Under four of a spraying drone's motor pods hangs a rod with a nozzle. Please design what joins rod and pod; we use 8,000 a year.

Zero is the pod's flat underside on the rotor's axis, heights negative downward. The pod offers two M3 threads at y = ±13.5. Screw heads that begin 27 mm from the axis, and drains beyond, must stay free. The rod is aluminium tube, 14.29 mm outside, with its top at -15 mm and a cross thread for an M3 screw along x at -21 mm. A slot for the hose starts at -62 mm and must stay open.

The nozzle's tip is at -192 mm. A crop stem or a boot may knock it with 30 N from any side. Everything gets wet with pesticide, from -10 to 40 °C.

A knock of 30 N at the tip bends the holder by about 5.3 N m at its root. A hub of 21 mm round the 14.5 mm seat has a section modulus of 0.70 cm³, so it sees about 8 MPa, and somewhat more at the cross screw. The flange's floor, 2.5 mm thick, passes this moment on to its rim and pillars; it is the weaker place and must be tested. Glass-filled nylon also stands the wet.

I mould it in one straight pull. The flange is 35 mm across, well inside the pod's screw heads, and 13 mm deep, but hollow from above with 2.3 mm walls. Two pillars carry the M3 screws through the hollow, so the flange doesn't bend when they are tightened.

The hub reaches down to -54 mm. That gives the rod 39 mm of seat and stays 8 mm above the hose's slot. The seat is moulded undersize and drilled to 14.5 mm in a jig with the cross hole, so the rod hangs straight. A small flat pad takes the cross screw's head.

CAD program (CadQuery, mm):

```python
"""Nozzle holder. Heights count from the arm's axis, which lies 23 mm above the pod's underside."""

import math
import cadquery as cq


def tan(angle):
    return math.tan(math.radians(angle))


SIDES = (1, -1)
DRAFT = 1
CORE_DRAFT = 0.6
M3_CLEAR = 3.4
POD_BOTTOM = -23
HOLDER_D, HOLDER_FLANGE, HOLDER_HUB, HOLDER_END, HOLDER_SCREW_Y = 35, 13, 21, -77, 13.5
ROD_TOP = -38
ROD_SCREW_Z = -44


def post(at, way, d, length, draft=0):
    """A round boss that narrows by its draft."""
    return cq.Workplane(
        obj=cq.Solid.makeCone(d / 2, d / 2 - length * tan(draft), length, cq.Vector(*at), cq.Vector(0, 0, way))
    )


ROD_SEAT, ROD_SCREW_PAD, ROD_SCREW_DEPTH = 14.5, HOLDER_HUB / 2 + 0.3, 18.6

r, hub, low = HOLDER_D / 2, HOLDER_HUB / 2, POD_BOTTOM - HOLDER_FLANGE

# flange and hub
holder = (
    cq.Workplane("XZ")
    .polyline([(0, POD_BOTTOM), (r, POD_BOTTOM), (r - 0.3, low), (hub, low), (hub - 0.5, HOLDER_END), (0, HOLDER_END)])
    .close()
    .revolve(360, (0, 0), (0, 1))
    .edges("%CIRCLE")
    .edges(cq.selectors.RadiusNthSelector(-2))
    .fillet(1)
)

# pad for the rod's screw
pad = (
    cq.Workplane(cq.Plane((0, 0, low), (1, 0, 0), (0, 0, -1)))
    .center((ROD_SCREW_PAD + 0.05) / 2, 0)
    .rect(ROD_SCREW_PAD + 0.05, 7)
    .extrude(low - ROD_SCREW_Z + 5, taper=CORE_DRAFT)
)
holder = holder.union(pad)

# pocket in the flange, around the screw bosses
pocket = post((0, 0, POD_BOTTOM), -1, HOLDER_D - 4.6, HOLDER_FLANGE - 2.5, DRAFT)
for s in SIDES:
    pocket = pocket.cut(post((0, s * HOLDER_SCREW_Y, low), 1, 8, HOLDER_FLANGE + 1, DRAFT))
holder = holder.cut(pocket)

holder = holder.cut(post((0, 0, ROD_TOP), 1, 11, 6, DRAFT))
for s in SIDES:
    holder = holder.cut(post((0, s * HOLDER_SCREW_Y, POD_BOTTOM), -1, M3_CLEAR + 0.2, HOLDER_FLANGE, CORE_DRAFT))

# rod seat, ending in the drill's point
rod_bore = (
    cq.Workplane("XZ")
    .polyline([
        (0, HOLDER_END),
        (ROD_SEAT / 2, HOLDER_END),
        (ROD_SEAT / 2, ROD_TOP),
        (0, ROD_TOP + ROD_SEAT / 2 / tan(59)),
    ])
    .close()
    .revolve(360, (0, 0), (0, 1))
)

# cross hole for the rod's screw, ending in the drill's point
screw_start = ROD_SCREW_PAD + 1
screw_end = screw_start - (ROD_SCREW_DEPTH + 1)
screw_bore = (
    cq.Workplane("XZ", origin=(0, 0, ROD_SCREW_Z))
    .polyline([
        (screw_start, 0),
        (screw_start, M3_CLEAR / 2),
        (screw_end, M3_CLEAR / 2),
        (screw_end - M3_CLEAR / 2 / tan(59), 0),
    ])
    .close()
    .revolve(360, (0, 0), (1, 0))
)

result = holder.cut(rod_bore).cut(screw_bore)
```
